The control box of a probe positioner has knobs that each push a thin plunger into a water cylinder. This screw joins knob and plunger and sets the resolution: the needle moves 1/49 of what the screw moves.

- Barrel it runs in: brass, internal thread M6 x 0.25, 26.6 mm long above a floor that the plunger passes through. The top is open.
- Travel 20 mm, with full thread engagement throughout.
- Knob: bore 5 mm, fixed by an M2.5 set screw 3 mm below the screw's top end. At the bottom of the travel that end must stand 6 mm above the barrel.
- Plunger: ground pin 2 x 45 mm, entering from below by 7 mm and staying in line with the thread.
- End play may cost the needle no more than 0.1 µm.
- Thrust from the water under 1 N; turned daily by hand, greased.
- 400 a year.

End play decides how this is made. At 1/49, 0.1 µm at the needle allows 0.005 mm in the thread, closer than I can count on between loose parts. The thread is therefore cut tight and lapped into its own barrel, and the two stay a pair. Stainless 303 turns cleanly and runs well in brass.

Only the lowest 6 mm are threaded. That is 24 turns of engagement, and with 20 mm of travel it just fits the barrel's 26.6 mm. Above it a plain 4.98 mm shank passes through the barrel's thread without touching and fits the knob's bore. The total length of 32 mm is the 6 mm of thread, 20 mm of travel and 6 mm for the knob.

From below, a 2.03 mm hole 8 mm deep takes the plunger. It is a slip fit for adhesive, so a jig can hold pin and thread in line while it sets. The last millimetre gives spare adhesive somewhere to go.

The model, in OpenSCAD:

```openscad
// Fine screw.

$fn = 96;

PLUNGER_IN = 7;
PLUNGER_SEAT = 2.03;
FINE_SCREW_L = 32;
eps = 0.01;

// Revolves [diameter, z] points about the z axis.
module turned(steps) {
    rotate_extrude()
        polygon(concat(
            [[0, steps[0][1]]],
            [for (s = steps) [s[0] / 2, s[1]]],
            [[0, steps[len(steps) - 1][1]]]
        ));
}

difference() {
    turned([
        [5.6, 0], [6, 0.2], [6, 6],
        [4.98, 6], [4.98, FINE_SCREW_L - 0.3], [4.4, FINE_SCREW_L]
    ]);
    translate([0, 0, -eps])
        cylinder(d = PLUNGER_SEAT, h = PLUNGER_IN + 1 + eps);
}
```
